- Closes the top of an expulsion fuse tube and clamps the fuse link in it. A lineman unscrews it by hand to fit a new link.
- Datum: the top face of the link's button, 19 to 20 mm across, on the tube's axis.
- The brass ferrule round it is threaded M24 x 1.5 from 0.5 to 14 mm above the datum, where it ends. Below the thread its bore is 22.5 mm. The cap must press on the button before it meets the ferrule's end.
- On a heavy fault, arc gas comes up round the button's rim. It must reach a brass disc, 13.9 mm across and 0.1 mm thick, which should burst near 90 bar over an 11 mm opening. Until then the disc keeps rain out.
- Rough transport and thrown stones are common, and the line runs near the sea.
- Yearly need: 50,000.

The thread, clamping face and disc seat must all be concentric and clean, so I turn the cap from free-cutting brass bar. Brass also suits the brass ferrule in salt air.

A flat nose, 19 mm across and 4 mm long, presses on the button. The shoulder is 15 mm up, 1 mm clear of the ferrule's end, so the button takes the clamping force.

The nose leaves a 1.75 mm ring of space in the ferrule's bore. From there four ports, 6 x 4 mm each, lead gas into the 14 mm bore. Together they give 96 mm², about the same as the 95 mm² vent.

The disc is soldered from inside against the shoulder round the vent, so pressure seats it. It lies 9.5 mm below the rim, out of the way of knocks. At 90 bar the wall at the thread relief carries 9 x (10.9² + 7²) / (10.9² - 7²) = 22 MPa.

The 28 mm grip has a straight knurl for the fingers. The burst pressure is an estimate, to be tested.

CAD program (CadQuery, mm):

```python
"""Cap."""

import cadquery as cq

BORE = 14
THREAD_D = 24
CAP_D, CAP_L, KNURL_END, CAP_NECK_D, CAP_EDGE, CAP_MOUTH_D, CAP_MOUTH_L = 28, 37.5, 29.5, 25, 0.8, 20, 8
PLUG_L, RELIEF_D, RELIEF_W = 15, 21.8, 2.5
CAP_NOSE_D, CAP_NOSE_L = 19, 4  # its flat end clamps a link's head or washer of 19 to 20
PORT_W = 6
VENT_D = 11
DISC_Z = 28

nose, root, screw, grip, neck = (d / 2 for d in (CAP_NOSE_D, RELIEF_D, THREAD_D, CAP_D, CAP_NECK_D))
part = (
    cq.Workplane("XZ")
    .polyline([
        (0, 0), (nose, 0), (nose, CAP_NOSE_L), (root, CAP_NOSE_L), (screw, CAP_NOSE_L + screw - root), (screw, PLUG_L - RELIEF_W),
        (root, PLUG_L - RELIEF_W), (root, PLUG_L), (grip, PLUG_L), (grip, KNURL_END), (neck, KNURL_END + grip - neck),
        (neck, CAP_L - CAP_EDGE), (neck - CAP_EDGE, CAP_L), (0, CAP_L),
    ])
    .close()
    .revolve(360, (0, 0, 0), (0, 1, 0))
    .faces("<Z").workplane(origin=(0, 0, 0)).hole(BORE, DISC_Z)
)

# ports
port = cq.Workplane("XY").box(THREAD_D, PORT_W, CAP_NOSE_L, centered=(True, True, False))
part = part.cut(port).cut(port.rotate((0, 0, 0), (0, 0, 1), 90))

part = part.faces(">Z").workplane(origin=(0, 0, CAP_L)).cboreHole(VENT_D, CAP_MOUTH_D, CAP_MOUTH_L)

# straight knurl
knurl = cq.Workplane("XY").polarArray(grip, 0, 360, 56).polygon(4, 0.45 * 2**0.5).extrude(CAP_L)

result = part.cut(knurl)
```
